The top of a robot's control cabinet must close it against falling dust and also lift it. The walls below form a body 530 mm deep and 720 mm wide, with 50 mm corners cut at 45°; a back panel 600 mm wide stands 22 mm further out. The whole cabinet weighs about 190 kg and is craned by two M12 eye bolts with 30 mm collars, nutted from inside. Take the pull as vertical and shared equally. Sixty cabinets a year are built, and their walls are 2 mm sheet.

Lifting decides the thickness. Each eye takes 190 × 9.81 / 2 = 930 N. I set the eyes near two opposite corners, 170 mm and 290 mm from the middle, so that the line between them passes over the centre of the body and each is only 70 mm from a side wall.

If a strip 140 mm wide carried that pull out to the wall alone, 5 mm plate would see about 112 MPa. S235 bears that; the 2 mm of the walls would not, since stress rises with the square of the thinning.

The outline follows the walls, with the cut corners and the step over the back panel, so hardly any edge overhangs. The plate stays flat and needs no folds. It has just two 13.5 mm holes, and is powder coated after it is welded to the walls.

The part in CadQuery (millimetres):

```python
"""Cabinet roof."""

import cadquery as cq

CLEARANCE = {12: 13.5}
CABINET = dict(depth=530, width=720, corner=50, pan=22, eyes=(170, 290))

CABINET_FACE = CABINET["width"] / 2 - CABINET["corner"]
CABINET_PLATE = 5
CABINET_EYES = [(side * CABINET["eyes"][0], -side * CABINET["eyes"][1]) for side in (-1, 1)]

half = [
    (CABINET["depth"] / 2 + CABINET["pan"], CABINET_FACE - 10),
    (CABINET["depth"] / 2, CABINET_FACE),
    (CABINET["depth"] / 2 - CABINET["corner"], CABINET["width"] / 2),
    (-CABINET["depth"] / 2 + CABINET["corner"], CABINET["width"] / 2),
    (-CABINET["depth"] / 2, CABINET_FACE),
]

result = (
    cq.Workplane("XY")
    .polyline(half + [(x, -y) for x, y in reversed(half)])
    .close()
    .pushPoints(CABINET_EYES)
    .circle(CLEARANCE[12] / 2)
    .extrude(CABINET_PLATE)
)
```
